A small sweeping vehicle has two steel side rails, each 60 mm high and 30 mm wide. This part ties them together at three places along the frame.

- The rails' inner faces are 686 mm apart; their undersides are 270 mm above the floor and their tops 330 mm.
- At the front place, two lengthwise beams meet the part's front face 200 mm either side of the vehicle's centre. Each brings 1,425 N upward from the front wheel, acting 135 mm ahead of the part's middle.
- At the other two places, rubber pads for a hopper sit on top, level with the rails.
- One part should serve all three places.
- Outdoor use, wet and gritty.
- 900 a year.

The front place decides the section, because the wheel load both bends and twists the part. Bending at the beams is 1,425 N × 143 mm = 204 N m; twist in each half is 1,425 N × 135 mm = 192 N m.

I use 60 × 30 × 3 mm box tube in S235. Its section modulus of 7,060 mm³ gives 29 MPa in bending. The closed wall, enclosing 1,539 mm², gives 21 MPa in shear. An open channel of the same outline and wall would see over 500 MPa from the twist, so it has to be a closed tube.

Standing 60 mm high, it lies flush with the rails above and below, which gives the pads their level seat and leaves a full outline to weld. It is sawn square to 686 mm and has no holes, so one length fits all three places. Paint after welding protects it.

CAD program (build123d, mm):

```python
"""Cross member, drawn along y from one end at y = 0, with the middle of its section on x = z = 0 and z up; in the vehicle its length lies across."""

import math
from build123d import *

def outline(points, grow=0):
    """A flat face from corners (u, v) or (u, v, radius), grown all round."""
    if sum(a[0] * b[1] - a[1] * b[0] for a, b in zip(points, [*points[1:], points[0]])) < 0:
        points = points[::-1]
    corners, ends, edges = [Vector(p[0], p[1]) for p in points], [], []
    for k, p in enumerate(points):
        a, b = (corners[k] - corners[k - 1]).normalized(), (corners[(k + 1) % len(points)] - corners[k]).normalized()
        turn, out = math.atan2(a.cross(b).Z, a.dot(b)), Vector(a.Y + b.Y, -a.X - b.X).normalized()
        at = corners[k] + out * (grow / math.cos(turn / 2))
        radius = max(p[2] + grow * math.copysign(1, turn), 0) if len(p) > 2 and p[2] else 0
        run = radius * math.tan(abs(turn) / 2)
        ends.append((at - a * run, at - out * math.copysign(radius / math.cos(turn / 2) - radius, turn), at + b * run))
    for k, (start, middle, end) in enumerate(ends):
        if (start - ends[k - 1][2]).length > 1e-5:
            edges.append(Edge.make_line(ends[k - 1][2], start))
        if (start - end).length > 1e-5:
            edges.append(Edge.make_three_point_arc(start, middle, end))
    return Face(Wire(edges))


def oblong(us, vs, radius=0):
    return [(us[0], vs[0], radius), (us[1], vs[0], radius), (us[1], vs[1], radius), (us[0], vs[1], radius)]


def rod(d, at, along, length):
    return Solid.make_cylinder(d / 2, length, Plane(at, z_dir=along))


FRONT = Plane.XZ  # u = x, v = z, normal toward -y, along the tube
RAIL = (30, 60, 3)
RAIL_X = 358
RAIL_IN = RAIL_X - RAIL[0] / 2
NUT_HOLE = 9
HEAD_HOLE = 14
GROWTH = 3.5
SLIDE_SLOT = 9
X, Y, Z = Vector(1, 0, 0), Vector(0, 1, 0), Vector(0, 0, 1)
CUT = Mode.SUBTRACT


def pad(points, plane, a, b, mode=Mode.ADD):
    """Extrude an outline from a to b along the plane's normal."""
    extrude(outline(points).moved(plane.offset(a).location), b - a, plane.z_dir, mode=mode)


def holes(d, spots, along, depth):
    add([rod(d, at, along, depth) for at in spots], mode=CUT)


def slide_slot(at, along, through, depth):
    """The slot for a sliding screw."""
    r = SLIDE_SLOT / 2
    pad(oblong((-GROWTH - r, GROWTH + r), (-r, r), r), Plane(at, x_dir=along, z_dir=through), 0, depth, CUT)


section = RAIL
length = 2 * RAIL_IN
across = ()
upright = ()
d = 6.6
sliding = ()
along = Y

w, h, wall = section
with BuildPart() as part:
    pad(oblong((-w / 2, w / 2), (-h / 2, h / 2), 1.5 * wall), FRONT, -length, 0)
    pad(oblong((wall - w / 2, w / 2 - wall), (wall - h / 2, h / 2 - wall), wall / 2), FRONT, -length, 0, CUT)
    if across:
        holes(d, [(-w / 2, y, 0) for y in across], X, w)
    for y in sliding:
        slide_slot((0, y, 0), along, X, w)
    if across or sliding:
        holes(max(d, HEAD_HOLE), [(-w / 2, y, 0) for y in (*across, *sliding)], X, w / 2)
    if upright:
        holes(NUT_HOLE, [(0, y, h / 2) for y in upright], -Z, h)

result = part.part
```
